- Centres a drone motor's turning bell in its bearings, and the propeller on the bell.
- Datum: the motor's mounting face, z = 0, upward positive.
- Bearings, 12 mm bore: z = -2 to 4 and 25 to 31. A loose spacer, 12.2 mm bore, fills z = 4 to 25 between their inner rings.
- Bell: bore 12 H7 from z = 31 to 40, flat top at 40. It must stay fixed on the shaft.
- Propeller hub: rests on the bell's top, with a 16.05 mm centring recess 3.5 deep.
- Below the lower bearing, an M5 x 10 screw with a 15 mm washer, 2 thick, clamps the inner rings.
- The propeller is bolted to the bell and pulls it up with 127 N. Drive torque doesn't pass through the shaft. Speed up to 3950 rpm.
- Damp air and spray mist; 1200 a year.

The shaft locates and holds, but carries no drive torque. I turn it from 420 stainless, which withstands damp once passivated, with a fine finish on the journal.

The journal is 11.99 mm, so it slides through both bearings. Above z = 31 it grows to 12.03 mm for a press fit in the bell.

A 16 mm head, 3 mm high, rests on the bell's top. It does two jobs: it centres the propeller, and it catches the bell, so the upward pull doesn't rely on the press fit. The pull then runs down the shaft to the screw and washer under the lower bearing.

The lower end stops at z = -1.4, 0.6 mm inside the bearing. The washer therefore clamps the inner ring and never bottoms on the shaft. The M5 thread is 10 mm deep for the 7.4 mm of screw that enters.

CAD program (CadQuery, mm):

```python
"""Rotor shaft."""

import cadquery as cq

LEAD_IN = 0.5
PITCH = {3: 0.5, 4: 0.7, 5: 0.8}
MOTOR_H = 40
STATOR_Z = 11
STATOR_H = 20
STEM_TOP = STATOR_Z + STATOR_H
SHAFT_D = 12
SHAFT_HEAD_D, SHAFT_HEAD_H, SHAFT_END, SHAFT_THREAD = 16, 3, -1.4, 10
JOURNAL_D = SHAFT_D - 0.01
PRESS = 0.03


def about_z(*points):
    """A piece that is round about z, from its half section (r, z)."""
    return cq.Workplane("XZ").polyline(points).close().revolve(360, (0, 0, 0), (0, 1, 0))


def tapped(d, depth):
    """A blind tapped hole from z = 0 down, with the run-out and the drill's point."""
    core, floor = (d - PITCH[d]) / 2, -depth - 2.5 * PITCH[d]
    return about_z((0, 0), (d / 2, 0), (d / 2, -depth), (core, -depth), (core, floor), (0, floor - 0.6 * core))


journal, tight, top = JOURNAL_D / 2, (SHAFT_D + PRESS) / 2, MOTOR_H + SHAFT_HEAD_H
shaft = about_z(
    (0, SHAFT_END), (journal - LEAD_IN, SHAFT_END), (journal, SHAFT_END + LEAD_IN), (journal, STEM_TOP), (tight, STEM_TOP), (tight, MOTOR_H),
    (SHAFT_HEAD_D / 2, MOTOR_H), (SHAFT_HEAD_D / 2, top - LEAD_IN), (SHAFT_HEAD_D / 2 - LEAD_IN, top), (0, top),
)
thread = tapped(5, SHAFT_THREAD).rotate((0, 0, 0), (1, 0, 0), 180).translate((0, 0, SHAFT_END))

result = shaft.cut(thread)
```
